- Joins a rover's wheel drum to its drive shaft. 12 a year.
- Datum: the wheel's middle plane, z = 0, with z outward along the axle.
- Shaft: Ø17, with a shoulder at z = 11 and a thread from z = 25 to its end at z = 33. The key is 5 mm wide, stands 2 mm proud and has 7 mm of straight flank. A lock washer of Ø32 and a nut clamp the hub.
- Drum: inward flange from z = 51 to 55, bore Ø100. 24 countersunk M2 × 8 screws on radius 56 come from outside. Behind the flange the drum is Ø140 inside, but its inboard mouth, through which the part goes in, is only Ø122.
- The fixed drive fills Ø50 up to z = 10.
- Loads: 196 N radial, 196 N sideways at 80 mm radius, 8.3 N m peak torque.
- Sand, rocks, splashes.

The hub's seat and the drum's flange lie 26 mm apart along the axle, so the part has to be a dish rather than a disc. That depth is useful: the shaft ends 22 mm inside the wheel's outer face, away from rocks.

I turn it from a 6061 billet in two chuckings. The hub is 14 mm long and fills the space between shoulder and thread. At peak the key presses with 8.3 / 0.0085 = 976 N on 7 × 2 mm, about 70 MPa, well below the alloy's yield.

From a 3 mm floor the wall rises by a cone and two steps, about 2.5 mm thick, to the rim. The steps stiffen it against side force without a thicker wall.

The rim flange is 5 mm thick and Ø120, and takes the 24 M2 threads. A spigot of Ø99.94 centres the drum, so the screws only clamp.

The part in build123d (millimetres):

```python
"""Wheel dish."""

import math
from build123d import *

WHEEL_HALF = 55
RIBS = 24
DRUM_FLANGE = 4
DRUM_MOUTH_R = 50
RIM_SCREW_R = 56
DISH_R, DISH_FLANGE_R, DISH_WALL = 48, 60, 2.5
SHAFT_D = 17
EYE_Z = -17
EYE = 14
KEY_W = 5
HUB_X = -6
Z = Vector(0, 0, 1)
DOWN = (Align.CENTER, Align.CENTER, Align.MAX)
CUT = Mode.SUBTRACT


def facing(point, normal=Z):
    """A place on a face, with z out of the metal."""
    return Location(Plane(point, z_dir=normal))


def polar(radius, angle):
    return radius * math.cos(math.radians(angle)), radius * math.sin(math.radians(angle))


def ring_of(radius, count, z, start=0, normal=Z):
    return [facing((*polar(radius, start + k * 360 / count), z), normal) for k in range(count)]


def turned(points, mode=Mode.ADD):
    """Revolves an outline of (radius, z) about z; a third number chamfers that corner."""
    line = []
    for before, point, after in zip([points[-1], *points], points, [*points[1:], points[0]]):
        here = Vector(point[:2])
        line += [here + (Vector(p[:2]) - here).normalized() * point[2] for p in (before, after)] if len(point) > 2 else [here]
    revolve(Plane.XZ * Face(Wire.make_polygon(line)), Axis.Z, mode=mode)


def drilled(places, d, depth, lead=0):
    with Locations(*places):
        Cylinder(d / 2, depth, align=DOWN, mode=CUT)
        if lead:
            Cone(d / 2, d / 2 + lead, lead, align=DOWN, mode=CUT)


def keyway(bore, width, deep, z0, z1, angle=0):
    """A hub's keyway to DIN 6885, toward +x."""
    with Locations(Rot(0, 0, angle) * Pos(0, 0, z0)):
        Box(bore / 2 + deep, width, z1 - z0, align=(Align.MIN, Align.CENTER, Align.MIN), mode=CUT)


hub, face, w = HUB_X - EYE_Z, WHEEL_HALF - DRUM_FLANGE, DISH_WALL
floor, cone, step = hub + EYE, (38, 30), (41, 41)
with BuildPart() as dish:
    turned([(SHAFT_D / 2, hub, 0.4), (15, hub), (15, floor - 3), (28, floor - 3), (cone[0] + 1, cone[1] - w), (step[0] + w, cone[1] - w), (step[0] + w, step[1] - w),
            (DISH_R + w, step[1] - w), (DISH_R + w, face - 5), (DISH_FLANGE_R, face - 5), (DISH_FLANGE_R, face), (DRUM_MOUTH_R - 0.03, face),
            (DRUM_MOUTH_R - 0.03, WHEEL_HALF, 0.4), (DISH_R, WHEEL_HALF, 0.5), (DISH_R, step[1]), (*step, 1), (step[0], cone[1]), cone, (27, floor), (SHAFT_D / 2, floor)])
    keyway(SHAFT_D, KEY_W, 2.3, hub, floor)
    drilled(ring_of(RIM_SCREW_R, RIBS, face), 2, 5)

result = dish.part
```
